Mount the power electrics behind a vehicle's side panel. Two upright posts stand 474 mm apart, face to face, with M5 threads in those faces, 210 mm apart in height. We want 3 mm of packing at each side. The panel is 48 mm outboard of the threads; the lift column's fittings begin 264 mm inboard of them, and cables run up in between.

To be carried, all on M4 screws:
- five amplifiers, 45 x 130 mm, 110 deep, screws 146 mm apart
- contactor 52 x 100, two fuse blocks 36 x 100, isolator 50 x 100, screws 116 mm apart
- fuse block 150 x 40, screws 166 mm apart
- cable duct 420 x 40, screws 360 mm apart

Terminals add 16 mm of depth. All cables must get through to the back, and a 20 mm service bar with a 25 mm grip must pass 78 mm above the lower edge. Total 5.5 kg; twelve a year.

The units are up to 126 mm deep with their terminals, and the panel is only 48 mm outside the post threads, so the mounting face has to lie well inboard. I bend one 4 mm S235 sheet to a U: a back 468 mm wide and 300 mm high, with two wings 222 mm deep that reach out to the posts. The face then lies 197 mm inboard of the screws and leaves over 60 mm behind it for cables. It is laser-cut, bent and zinc plated.

The width is the 474 mm gap less two 3 mm shims. The wing holes are 6.6 mm for M5 screws, which takes up error in the welded posts.

A window 420 x 44 mm runs across the back, centred 78 mm up. The leads that go to the back pass through it, and so does the service bar. Its ends stop 16 mm short of the bends. At 440 mm they would stop only 6 mm short, over the open V of the press brake's die, and bending would pull them out of shape. The outermost lead, 7 mm thick, comes down from its amplifier 212 mm from the middle, just beyond the window's end, so I ask the wiring's designer to lead it 8 mm further in. The units screw into 22 M4 threads tapped in the sheet; 4 mm gives over five turns, so no nuts are needed behind.

CAD program (build123d, mm):

```python
"""Power plate. The units stand on z = 0, the wings point the same way, outboard; y is the height over the lower edge."""

from build123d import *

LATCH_Y = 514
TOP_RAIL = (60, 40, 5)
RAIL_X = 400
SHIM = (30, 240, 3)  # between each wing of a control plate and its post; the fitter picks its thickness
PLATE_X = 203
PLATE = (LATCH_Y - TOP_RAIL[1] - 2 * SHIM[2], 300, 222)
PLATE_SHEET = 4
PLATE_SCREWS_Y, PLATE_WINDOW, PLATE_WINDOW_Y = (45, 255), (420, 44, 15), 78  # the window ends 16 short of the bends, clear of the die's open V
DUCT_Y = 28
DUCT_SCREWS = [(-180, 0), (180, 0)]
EAR = 8  # a unit's screws stand this far beyond its body
AMPLIFIER, AMPLIFIERS_AT = (45, 130, 110), [(x, 212) for x in (-200, -148, -96, -44, 8)]
CONTACTOR, CONTACTOR_AT = (52, 100, 75), (62, 228)
FUSE, FUSE_AT, BRANCH_AT = (36, 100, 45), (150, 228), (111, 228)
ISOLATOR, ISOLATOR_AT = (50, 100, 70), (196, 228)
DRIVE_FUSES_AT = (130, 132)
DRIVE_FUSES_SCREWS = [(-83, 0), (83, 0)]
CLEAR = {3: 3.4, 4: 4.5, 5: 5.5, 6: 6.6, 8: 9, 10: 11, 12: 13.5, 16: 17.5}  # clearance holes, ISO 273
LOW = (Align.CENTER, Align.CENTER, Align.MIN)


def shifted(points, at):
    return [(x + at[0], y + at[1]) for x, y in points]


def ears(size, at=(0, 0)):
    return shifted([(0, -size[1] / 2 - EAR), (0, size[1] / 2 + EAR)], at)


def drum(d, z0, z1, at=((0, 0),), on=Plane.XY, mode=Mode.ADD):
    with Locations(*[on.location * Pos(x, y, min(z0, z1)) for x, y in at]):
        Cylinder(d / 2, abs(z1 - z0), align=LOW, mode=mode)


def holes(d, z0, z1, at=((0, 0),), on=Plane.XY):
    drum(d, z0, z1, at, on, Mode.SUBTRACT)


def slab(w, h, r, on=Plane.XY, at=(0, 0), wall=0):
    """A rectangle with round corners; with a wall, a tube's section."""
    with BuildSketch(on) as sketch:
        with Locations(at):
            RectangleRounded(w, h, r) if r else Rectangle(w, h)
            if wall:
                RectangleRounded(w - 2 * wall, h - 2 * wall, r - wall, mode=Mode.SUBTRACT)
    return sketch.sketch


def channel(w, h, sheet, on):
    """A sheet bent to a U: w over the legs, its back on y = 0, its legs up to y = h."""
    with BuildSketch(on) as sketch:
        with Locations((0, h)):
            RectangleRounded(w, 2 * h, 2 * sheet)
            RectangleRounded(w - 2 * sheet, 2 * (h - sheet), sheet, mode=Mode.SUBTRACT)
            Rectangle(2 * w, 2 * h, align=(Align.CENTER, Align.MIN), mode=Mode.SUBTRACT)
    return sketch.sketch


POWER_UNITS = [(AMPLIFIER, at) for at in AMPLIFIERS_AT] + [(CONTACTOR, CONTACTOR_AT), (FUSE, BRANCH_AT), (FUSE, FUSE_AT), (ISOLATOR, ISOLATOR_AT)]
POWER_SCREWS = [p for unit in POWER_UNITS for p in ears(*unit)] + shifted(DRIVE_FUSES_SCREWS, DRIVE_FUSES_AT)
screws = POWER_SCREWS
posts = ()

with BuildPart() as plate:
    extrude(channel(PLATE[0], PLATE[2], PLATE_SHEET, Plane.XZ.shift_origin((0, 0, -PLATE_SHEET))), -PLATE[1])
    extrude(slab(*PLATE_WINDOW, at=(0, PLATE_WINDOW_Y)), -PLATE_SHEET, mode=Mode.SUBTRACT)
    holes(4, -PLATE_SHEET, 0, screws + shifted(DUCT_SCREWS, (0, DUCT_Y)))
    if posts:
        holes(3, -PLATE_SHEET, 0, posts)
    holes(CLEAR[6], -PLATE[0], PLATE[0], [(y, RAIL_X - PLATE_X) for y in PLATE_SCREWS_Y], Plane.YZ)

result = plate.part
```
